Job: the axle on which a car's handbrake lever turns. It must never come loose, and nobody will take it out.

It spans two steel side plates, each 2 mm thick and 22.5 mm apart. The near plate has a 10.3 mm hole, with a washer outside it: 20 mm across, 10.5 mm bore, 2 mm thick. The far plate has an 8.3 mm hole. The lever's two bushes have 10.1 mm bores and measure 22.2 mm over their outer faces, and the lever has to keep that side play for life.

The hardest pull on the grip puts 7.2 kN across the axle, shared by the two side plates. The lever swings 37.5 degrees. The axle goes in from the near side as the last piece of the bracket, in a cabin that can be damp. Quantity: 30,000 a year.

A rivet holds for good, but setting a plain one could squeeze the side plates onto the bushes. This one therefore has a shoulder. The 10 mm body is 26.5 mm long: washer 2, near plate 2 and gap 22.5. It stops against the far plate's inner face, so the gap stays and the lever keeps its play.

Only the 8 mm tail passes through the far plate, and it is set to a head 12 mm across and 2 mm high. That plate is the tighter place: 3.6 kN on 8 × 2 mm is 225 MPa of bearing. Shear in the tail is 3600 / 50 = 72 MPa.

The near head is 16 mm across and 3.5 mm high, and sits on the washer with its rim rounded. The rivet is cold headed from 23MnB4, which forms well and is left unhardened so that the tail can be set, and it is zinc plated.

CAD program (CadQuery, mm):

```python
"""Pivot rivet."""

import cadquery as cq

SHEET = 2
GAP = 22.5  # between the side plates; they are welded 0.3 wider, and the rivets draw them in
WASHER_T = 2
PIVOT_RIVET = (16, 3.5), (10, WASHER_T + SHEET + GAP), (8, SHEET), (12, 2)


def rivet_head(head):
    return (
        cq.Workplane("XY")
        .circle(head[0] / 2)
        .extrude(head[1])
        .faces(">Z")
        .edges()
        .fillet(head[1] / 2)
    )


def rivet(head, body, tail, closed):
    """A rivet as set: the head stands on z = 0, the shank points to -z."""
    part = rivet_head(head)
    z = 0
    for d, length in (body, tail, closed):
        z -= length
        part = part.union(
            cq.Workplane("XY", origin=(0, 0, z)).circle(d / 2).extrude(length)
        )
    return part.faces("<Z").edges().fillet(closed[1] / 2)


result = rivet(*PIVOT_RIVET)
```
